In a vacuum oven, a shelf takes its heat through the ledges that it lies on, so it must be pressed down on them. Please design the spring for one shelf edge. It should press with about 10 N at each of two places, well apart along the edge.

The spring's seat is a flat bar 54 mm long, with two M3 threads 40 apart about its middle. Their line is 16 mm from the chamber wall, and the bar's free edge 21 mm. The ledge lies 9 mm below the seat and runs 140 mm to each side of the middle. The shelf is 3 mm thick, so its top is 6 mm below the seat.

The shelf slides in along the ledge, and nobody should have to lift the spring for it. The same spring is used on both walls, so the shelf may arrive from either end.

It works at 200 °C in vacuum, nitrogen and solvent vapour. We need 1,600 a year.

Two places to press and two directions of entry lead to a symmetrical leaf: a flat foot with a tongue at each end. I cut it from 301 spring steel, 0.8 mm thick, bend it and passivate it. It needs no tool of its own.

The foot is 56 mm long, with two 3.4 mm holes. At 9 mm wide, the leaf stays within the bar's free edge. The tongues touch the shelf about 71 mm from the middle.

The shelf pushes each tongue up, so it bends from the screw head's edge, about 48.5 mm away. The stress is 6 × 10 × 48.5 / (9 × 0.8²) = 505 MPa, roughly half the yield of hard-rolled 301. The deflection is 4 × 10 × 48.5³ / (190,000 × 9 × 0.8³) = 5 mm, so the tongues are bent that much further down than they sit.

Each tip turns up at 25° for 11 mm. With no shelf in, the tongue rests on the ledge and its tip still stands about 4 mm above it, so a 3 mm shelf runs underneath.

The model, in OpenSCAD:

```openscad
// Shelf spring. Screwed on the rail's upper ledge, which is z = 0; two tongues reach down and press the shelf on the lower one.
// Drawn as it sits on a shelf. Don't bend it to this shape: free, its tongues reach 5 mm further down, or they wouldn't press.

$fn = 96;

SHELF_T = 3;
LEDGE_T = 5;
RAIL_GROOVE = SHELF_T + 1;
CLIP_T = 0.8;
CLIP_W = 9;
CLIP_R = 4;
CLIP_PITCH = 40;
CLIP_FOOT = 56;
CLIP_DIP = 8;
CLIP_LEAD = 25;
CLIP_TIP = 11;
CLEAR_M3 = 3.4;  // clearance hole
BOTH = [-1, 1];
eps = 0.1;

outer = CLIP_R + CLIP_T;
arm = (RAIL_GROOVE + LEDGE_T - SHELF_T - (CLIP_R + outer) * (1 - cos(CLIP_DIP))) / sin(CLIP_DIP);

// The underside is a list of stations [x, z, heading].
function ahead(s, length) = [s.x + length * cos(s[2]), s.y + length * sin(s[2]), s[2]];

// An arc that leaves station s along its heading; a positive turn goes up.
function bend(s, r, turn) =
    let (n = ceil(abs(turn)), k = sign(turn) * r)
    [for (i = [0 : n])
        let (a = s[2] + turn * i / n)
        [s.x + k * (sin(a) - sin(s[2])), s.y + k * (cos(s[2]) - cos(a)), a]];

function last(list) = list[len(list) - 1];
function reverse(list) = [for (i = [len(list) - 1 : -1 : 0]) list[i]];

knee = bend([CLIP_FOOT / 2, 0, 0], CLIP_R, -CLIP_DIP);
crown = bend(ahead(last(knee), arm), outer, CLIP_DIP + CLIP_LEAD);
half = concat(knee, crown, [ahead(last(crown), CLIP_TIP)]);
underside = concat([for (s = reverse(half)) [-s.x, s.y, -s[2]]], half);

module profile() {
    polygon(concat(
        [for (s = underside) [s.x, s.y]],
        [for (s = reverse(underside)) [s.x - CLIP_T * sin(s[2]), s.y + CLIP_T * cos(s[2])]]
    ));
}

module spring() {
    difference() {
        rotate([90, 0, 0])
            linear_extrude(height = CLIP_W, center = true)
                profile();
        for (s = BOTH)
            translate([s * CLIP_PITCH / 2, 0, -eps])
                cylinder(d = CLEAR_M3, h = CLIP_T + 2 * eps);
    }
}

spring();
```
